Where the encoder lead leaves a servo motor, it needs a watertight outlet that also takes the pull. Datum: the flat pad on the motor, z up from it. x runs rearward from the outlet's front wall, y across.

- Pad: 20.4 mm across, and from x = -0.35 to 13.85. Wires enter it at x = 7.5.
- M2 threads 3 mm deep in the pad, at x = 9.7, y = ±6.5. The pad is plastic; the threads are in metal inserts, 3 mm across and flush with it. The screws are M2 x 10.
- A soft flat gasket, 1.5 thick, must be held at 1.2 however hard the screws are tightened.
- Lead: 5.2 mm across, leaving forward along the motor. A hexagon, 6.2 across flats and 3 long, is crimped on its jacket.
- A rubber sleeve seals the lead. Its stem is 6.9 mm across and 3.7 long, its collar 9 across.

Height limit: z = 18. The lead takes a 50 N pull. IP65, about 100 °C, 20,000 a year.

The screws must not squeeze plastic, or the gasket would lose its setting as the plastic creeps. So I mould PBT-GF30 V0 over two steel spacers, 3 mm across and 7 mm long. They stand 1.2 mm out of the base and land on the metal threads, which fixes the gasket's height. With the heads 7 mm above the pad, the M2 x 10 screws reach 3 mm into the threads.

The block is 13.5 x 19 mm and 9.4 mm high, so its top is at z = 10.6. A nose 4 mm long points forward. Its 6.6 mm bore squeezes the 6.9 mm sleeve onto the lead.

Behind the nose, the front wall has a 5.4 mm hole. The lead passes, but the crimped hexagon does not, and this takes the pull. The channel behind it is 6.5 mm wide and holds the hexagon's flats, so the lead cannot twist. It is open below, to be filled with resin before fitting.

CAD program (FreeCAD, mm):

```python
"""Encoder outlet: the plastic alone, with room for its steel spacers. Here z = 0 is the block's base, 1.2 above the pad."""

import math
import FreeCAD as App
import Part
from FreeCAD import Vector

ENCODER_OUTLET = (13.5, 9.4, 4.6, 9.7, 7.5)
OUTLET_W, OUTLET_R, OUTLET_SCREW_Y, OUTLET_HEAD_D, MOULD_DRAFT = 19, 0.8, 6.5, 4, 1
NOSE_D = 9
NOSE_L = 4
OUTLET_WALL = 1.5
OUTLET_ROOF = 1.2
OUTLET_ROOM_W = 6.5
SPACER_D, SPACER_WAIST, SPACER_L = 3, 2.7, 7  # moulded in: steel from the screw's head down to the metal insert in the pad, so that no plastic is in the clamp
OUTLET_GAP = 1.2
OUTLET_SEAT = SPACER_L - OUTLET_GAP
NOSE_BORE = 6.6
CABLE_HOLE = 5.4


def lean(height, angle):
    return height * math.tan(math.radians(angle))


def rounded_rectangle(x, y, length, width, radius, z):
    """A wire centred on x, y."""
    dx, dy = length / 2 - radius, width / 2 - radius
    arcs = []
    for i, (sx, sy) in enumerate(((1, 1), (-1, 1), (-1, -1), (1, -1))):
        centre = Vector(x + sx * dx, y + sy * dy, z)
        arcs.append(Part.makeCircle(radius, centre, Vector(0, 0, 1), 90 * i, 90 * (i + 1)))
    edges = []
    for arc, following in zip(arcs, arcs[1:] + arcs[:1]):
        edges += [arc, Part.makeLine(arc.valueAt(arc.LastParameter), following.valueAt(following.FirstParameter))]
    return Part.Wire(edges)


def drafted(x, y, length, width, radius, height, angle):
    """A rounded rectangle extruded from z = 0 with draft: it narrows by the angle on its way."""
    inset = lean(height, angle)
    base = rounded_rectangle(x, y, length, width, radius, 0)
    top = rounded_rectangle(x, y, length - 2 * inset, width - 2 * inset, radius - inset, height)
    return Part.makeLoft([base, top], True, True)


def outlet_screws(size):
    return [(size[3], side * OUTLET_SCREW_Y) for side in (-1, 1)]


def outlet_channel(size):
    """The way for the cores between the two screw columns; its sides key the ferrule's flats."""
    length, height, *_ = size
    return drafted(length / 2, 0, length - 2 * OUTLET_WALL, OUTLET_ROOM_W, 0.3, height - OUTLET_ROOF, MOULD_DRAFT / 2)


def outlet_pockets(size):
    """Cored corners before the screw columns; behind them this outlet has no room for any."""
    length, height, _, screw, _ = size
    inner, outer, column = OUTLET_ROOM_W / 2 + 1, OUTLET_W / 2 - OUTLET_WALL, SPACER_D / 2 + 1
    start, end = OUTLET_WALL, screw - column
    return [
        drafted((start + end) / 2, side * (inner + outer) / 2, end - start, outer - inner, 0.6, height - OUTLET_WALL, MOULD_DRAFT)
        for side in (-1, 1)
    ]


def outlet_form(size):
    """A cable outlet's outer form: it stands on z = 0 behind x = 0, and its nose points to -x."""
    length, height, nose, _, _ = size
    mouth, inward = Vector(-NOSE_L, 0, nose), Vector(1, 0, 0)

    block = drafted(length / 2, 0, length, OUTLET_W, OUTLET_R, height, MOULD_DRAFT)
    block = block.makeFillet(0.4, [e for e in block.Edges if e.BoundBox.ZMin > height - 0.01])

    nose_r = NOSE_D / 2 - lean(NOSE_L, MOULD_DRAFT) - 0.1
    nose_l = NOSE_L + 0.5
    block = block.fuse(Part.makeCone(nose_r, nose_r + lean(nose_l, MOULD_DRAFT), nose_l, mouth, inward)).removeSplitter()

    block = block.cut([outlet_channel(size), *outlet_pockets(size)])
    block = block.cut(Part.makeCone(NOSE_BORE / 2, NOSE_BORE / 2 - lean(NOSE_L, 0.5), NOSE_L, mouth, inward))
    block = block.cut(Part.makeCylinder(CABLE_HOLE / 2, NOSE_L + OUTLET_WALL + 0.5, mouth, inward))

    head_r = OUTLET_HEAD_D / 2
    heads = [Part.makeCone(head_r, head_r + lean(height, 0.5), height, Vector(x, y, OUTLET_SEAT)) for x, y in outlet_screws(size)]
    return block.cut(heads)


def outlet_spacers(size):
    return [make_outlet_spacer().translated(Vector(x, y, -OUTLET_GAP)) for x, y in outlet_screws(size)]


def make_outlet_spacer():
    """The spacer's outer form, without its bore."""
    spacer = Part.makeCylinder(SPACER_D / 2, SPACER_L)
    middle = Vector(0, 0, SPACER_L / 2)
    groove = Part.makeCylinder(SPACER_D, 1, middle).cut(Part.makeCylinder(SPACER_WAIST / 2, 1, middle))
    return spacer.cut(groove)  # keys it in the moulding


size = ENCODER_OUTLET

spacers = outlet_spacers(size)
result = outlet_form(size).cut(spacers).removeSplitter()
Part.show(result)
```
